- Needed: 20,000 a year, one in each hand pipette.
- Job: keep the sliding piston carriage where it is between presses, even without a tip. Its weight and the pawl clicking back over the rack pull on it with less than 1 N together.
- Datum: the pipette's axis. The shoe points straight back.
- Rail it rubs on: polypropylene, 10.3 mm behind the axis, 2.2 mm wide, running along the travel of 50.8 mm.
- Bore that guides it in the carriage: 6.1 mm at its inner end, slightly wider toward the rail.
- Spring: 4 mm outside, about 3.2 N/mm, 10.9 mm free. Its inner end stands 0.2 mm ahead of the axis.
- On assembly the carriage enters from below, and the shoe has to pass the edges of the housing's foot, about 11.4 mm behind the axis.

Acetal on polypropylene slides smoothly and needs no grease, so the shoe is a small acetal moulding.

It is a cup over the spring, 6 mm across and 8.5 mm long. The length keeps it from tilting in its bore as the carriage moves. The floor is 1.6 mm thick, which leaves the spring 8.9 mm: 2 mm of squeeze, or about 6.4 N on the rail. With friction of about 0.2 that holds 1.3 N, more than the pull it has to resist and still little for the thumb.

The rubbing face is flat and 3.6 mm across, wider than the rail. The shoe may therefore turn in its bore without any change in contact, and needs no key. Round the face runs a 1.2 mm cone, on which the shoe rides over the foot's edges and pushes itself in.

The part in CadQuery (millimetres):

```python
"""Drag shoe. A cup over the drag spring. Its flat face rubs on the back rail, and its cone rides over the foot's edges on the way in.
Drawn from the middle of the flat face, with z pointing forward; the pipette's axis is at z = 10.3."""

from math import radians, tan
import cadquery as cq

DRAFT = 0.55  # degrees
DRAG_D = 6
DRAG_L = 8.5
DRAG_FLOOR = 1.6
DRAG_RAMP = 1.2
DRAG_SPRING = (0.6, 4, 9, 10.9, 8.9)


def turned(points):
    """A profile of (radius, z) turned about z."""
    return cq.Workplane("XZ").polyline(points).close().revolve(360, (0, 0), (0, 1))


def slope(length):
    return length * tan(radians(DRAFT))


r, bore = DRAG_D / 2, DRAG_SPRING[1] / 2 + 0.05

result = turned([
    (0, 0),
    (r - DRAG_RAMP, 0),
    (r - slope(DRAG_L), DRAG_RAMP),
    (r, DRAG_L),
    (bore + slope(DRAG_L), DRAG_L),
    (bore, DRAG_FLOOR),
    (0, DRAG_FLOOR),
])
```
